- Painted panel under the left door of a small road and air vehicle; it hides the frame's lower tube.
- Lengths run rearward from the nose panel's rear edge, heights from the ground.
- The tail panel begins at 851 mm. Its underside is at 240 mm, with a 35 mm outer radius to the flank, which the sill continues. At the seams the tail's flank stands 4.7 mm further out than the door's face, and the nose panel's 3.4 mm.
- Door: lower edge at 323 mm. Its rear lower corner is at 832 mm, with a 150 mm radius, and its rear edge climbs from there to (864, 587).
- The flank leans outward 3 degrees as it rises. It stands 370 mm from the centreline at the bottom.
- The frame tube is of aluminium. Its outer face lies 2 mm inside the flank's surface, from 273 to 323 mm high.
- Behind the door's rear lower corner, a plate welded to the frame closes the cabin, 6 mm inside the flank's surface.
- Stones, water and sun; no one steps on it.
- 100 a year for this side.

Seen from the end, this panel is the same all along: a flank, a 35 mm radius and a strip underneath. That makes it a bent sheet, not a moulding. I take 2 mm ABS, bonded to the frame tube. As drawn, the sheet fills the space over the tube and leaves no room for the bond. That must be elastic polyurethane at least 1.5 mm thick: 40 K warmer in the sun, the panel grows 2.3 mm more than the tube (90 against 23 millionths per K), or 1.1 mm at each end. So the panel is set at least 1.5 mm further out than drawn. The blank is cut flat by laser and bent hot over a form, through 87 degrees, then painted.

The flank is 80 mm high and ends 3 mm under the door. Below, the sheet turns in by 70 mm, which stiffens the free lower edge and hides the tube from below.

Behind the door's round corner, a straight top edge would leave an open wedge before the tail. There the panel climbs to 400 mm in a horn that narrows to about 14 mm. Above its tip an opening remains, 21 mm wide at its foot and narrowing to the 3 mm seam at 455 mm; only the frame's plate closes it, from behind. Both ends keep 3 mm to their neighbours, for an overall length of 845 mm. As drawn, the flank lies 3.4 mm inside the nose panel's and 4.7 mm inside the tail's. A bond of 1.5 mm doesn't close these steps. It must be 3.4 mm thick at the front end and 4.7 mm at the rear; the sheet stays straight and meets both neighbours. The panel then stands as far outside the door's face, and at the bottom about 374 mm from the centreline instead of 370.

CAD program (build123d, mm):

```python
"""Left sill. x runs to the tail, from 662 behind the nose panel's rear edge; y to the right, from the centreline; z up, from the ground."""

import functools
import math
from collections import namedtuple
from build123d import *

cos = lambda degrees: math.cos(math.radians(degrees))
tan = lambda degrees: math.tan(math.radians(degrees))
HALF = 400
WAIST = 810
BELLY = 240
LEAN_UP, LEAN_DOWN = 8.7, 3                         # the sides lean in above and below the waist
SKIN = 2
SEAM = 3
SILL_R = 35
SILL_TOP = 320
SILL_FLANGE = 300
NOSE_END = -662
TAIL_START = 225
TAIL_LOWER_EDGE = ((TAIL_START, WAIST), (205, 587), (189, 456), (189, BELLY))
DOOR = ((-657, SILL_TOP + SEAM, 8), (170, SILL_TOP + SEAM, 150), (202, 587), (TAIL_START - SEAM, WAIST), (TAIL_START - SEAM, 1523, 8),
        (-318, 1523, 90), (-547, 1154), (-657, 965, 150))
CUT, KEEP = Mode.SUBTRACT, Mode.INTERSECT


def outline(*corners):
    """A polygon; a third number rounds its corner."""
    with BuildSketch() as s:
        Polygon(*[c[:2] for c in corners], align=None)
        for c in corners:
            if len(c) > 2:
                fillet(s.vertices().sort_by_distance(c[:2])[0], c[2])
    return s.sketch


def moved_in(points, by):
    """A polyline moved to its left, with mitred corners."""
    ways = [(Vector(*b) - Vector(*a)).normalized() for a, b in zip(points, points[1:])]
    lefts = [Vector(-w.Y, w.X) for w in ways]
    shifts = [(a + b) / (1 + a.dot(b)) for a, b in zip(lefts[:1] + lefts, lefts + lefts[-1:])]
    return [(p[0] + by * s.X, p[1] + by * s.Y) for p, s in zip(points, shifts)]


Strip = namedtuple("Strip", "plane points thickness radius")      # bent sheet: its middle line in a plane, and the inner radius


def strip_section(strip):
    t, line = strip.thickness, strip.points
    turns = [(Vector(*b) - Vector(*a)).cross(Vector(*c) - Vector(*b)).Z > 0 for a, b, c in zip(line, line[1:], line[2:])]
    sides = []
    for way in (1, -1):
        first, *corners, last = moved_in(line, way * t / 2)
        sides += [first, *[(*c, strip.radius + t * (left != (way > 0))) for c, left in zip(corners, turns)], last][::way]
    return strip.plane * outline(*sides)


def from_side(sketch, mode=KEEP):
    """Trims right through the cabin, by an outline in x and z."""
    extrude(Plane.XZ * sketch, 2 * HALF, both=True, mode=mode)


def side(z, depth=0, lean=None):
    """Half the width at height z, of a face that lies depth inside the skin."""
    lean = lean or (LEAN_UP if z >= WAIST else -LEAN_DOWN)
    return HALF - (z - WAIST) * tan(lean) - depth / cos(lean)


def door_outline(grown=0):
    with BuildSketch() as s:
        add(outline(*DOOR))
        if grown:
            offset(amount=grown)
    return s.sketch


def side_sheet(shape, strip):
    extrude(strip_section(strip), 1000, both=True)
    from_side(shape)


SILL = Strip(Plane.YZ, moved_in([(-SILL_FLANGE, BELLY), (-side(BELLY), BELLY), (-side(460), 460)], -SKIN / 2), SKIN, SILL_R - SKIN)


@functools.cache
def make_sill():
    end = TAIL_LOWER_EDGE[-1][0] - SEAM
    with BuildSketch() as s:
        add(outline((NOSE_END + SEAM, BELLY - 5), (end, BELLY - 5), (end, SILL_TOP + 80), (0, SILL_TOP + 80), (0, SILL_TOP), (NOSE_END + SEAM, SILL_TOP)))
        add(door_outline(SEAM), mode=CUT)
    with BuildPart() as p:
        side_sheet(s.faces().sort_by(SortBy.AREA)[-1], SILL)
    return p.part


result = make_sill()
```
